This is the pressure housing for a 20 W underwater lamp at 300 m, so 3 MPa outside. Each vehicle has five: make it suit 100 a year.

From the mounting face forward:
- It sits on a 5 mm sheet with two M4 screws, 35 mm apart. An M16x1.5 connector with a face seal enters on the axis, through a 23 mm hole in the sheet.
- The LED insert is 26 mm across and 47 mm long, bedded in heat paste. All its heat leaves through this housing.
- A glass window, 32 mm across and 6 mm thick, closes the front, sealed by a 2 mm O-ring round its edge.
- A plastic hood lies on the front face. Three 2.9 mm tapping screws on a 54 mm circle enter it from behind.

A zinc button with a 4 mm M4 stud screws into bare metal. The next lamp's axis is 69 mm away.

Heat and corrosion point to one material: 6061, turned from bar and hard anodised, with a bare seat for its zinc.

The 26 mm bore sits in a 46 mm body. Pressure alone would allow far less than this 10 mm wall: the stress is highest at the bore, and 2 × 3 × 46² / (46² − 26²) is only 9 MPa. But the two M4 mounting holes run 11 mm deep, past the 10 mm floor, and the wall keeps almost 3 mm of metal between them and the dry bore. It also spreads the heat.

At the front a 32 mm seat leaves a ledge 3 mm wide. The sea presses the glass on it with 2.4 kN, about 9 MPa. The O-ring's groove is cut into the seat's side, at half the glass's thickness.

The last 4 mm widens to a 62 mm flange, so the hood's screws can enter from behind and clear the body. The zinc's thread lies in the solid floor, 6.5 mm from the mounting face, in a flat spot.

CAD program (CadQuery, mm):

```python
"""Lamp body."""

import cadquery as cq

lead_in = 0.5
pitch_of = {2: 0.4, 3: 0.5, 4: 0.7, 5: 0.8, 6: 1, 8: 1.25, 10: 1.5, 12: 1.75}
clearance_of = {2: 2.4, 3: 3.4, 4: 4.5, 5: 5.5, 6: 6.6, 8: 9, 10: 11}
groove_depth = 1.5
groove_width = 2.8
port = 16
small_button, small_button_sunk, small_button_land = (12, 4, 4), 1.5, 3.5  # diameter, thread, stud
lamp_screw_pitch = 35
lamp_d, lamp_length, lamp_bore, lamp_floor, lamp_flange_d, lamp_flange_t, glass_d, glass_t, hood_pcd = 46, 63, 26, 10, 62, 4, 32, 6, 54


def tapped(places, d, depth, sunk=0):
    """Blind threads, with the tap drill three pitches deeper."""
    drill = round(d - pitch_of[d], 1)
    return places.cboreHole(drill, d, sunk + depth, sunk + depth + 3 * pitch_of[d])


neck = lamp_length - lamp_flange_t
seat = lamp_length - glass_t
middle = lamp_length - glass_t / 2
groove_r = glass_d / 2 + groove_depth

part = (
    cq.Workplane("XZ")
    .polyline([
        (port / 2, 0),
        (lamp_d / 2 - 1, 0),
        (lamp_d / 2, 1),
        (lamp_d / 2, neck),
        (lamp_flange_d / 2 - lead_in, neck),
        (lamp_flange_d / 2, neck + lead_in),
        (lamp_flange_d / 2, lamp_length),
        # window's seat with its O-ring groove, from the mouth inward
        (glass_d / 2 + 0.3, lamp_length),
        (glass_d / 2, lamp_length - 0.3),
        (glass_d / 2, middle + groove_width / 2),
        (groove_r, middle + groove_width / 2),
        (groove_r, middle - groove_width / 2),
        (glass_d / 2, middle - groove_width / 2),
        (glass_d / 2, seat),
        (lamp_bore / 2, seat),
        (lamp_bore / 2, lamp_floor),
        (port / 2, lamp_floor),
    ])
    .close()
    .revolve(360, (0, 0, 0), (0, 1, 0))
)

# hood screws through the flange
part = (
    part.copyWorkplane(cq.Workplane("XY", origin=(0, 0, lamp_length)))
    .polarArray(hood_pcd / 2, 90, 360, 3)
    .hole(clearance_of[3], lamp_flange_t)
)

# lamp screws, from below
screws = part.copyWorkplane(cq.Workplane("YX")).pushPoints([(0, -lamp_screw_pitch / 2), (0, lamp_screw_pitch / 2)])
part = tapped(screws, 4, 9)

# the thread of a button anode, in a spot face where the wall is round; both are left bare
button_d, stud, stud_length = small_button
lamp_button = cq.Workplane("XZ", origin=(0, -lamp_d / 2, 0))
button_spot = [(0, lamp_floor - small_button_land)]
part = (
    part.copyWorkplane(lamp_button)
    .pushPoints(button_spot)
    .circle((button_d + 2) / 2)
    .cutBlind(-small_button_sunk)
)
part = tapped(part.copyWorkplane(lamp_button).pushPoints(button_spot), stud, stud_length + 1, small_button_sunk)

result = part
```
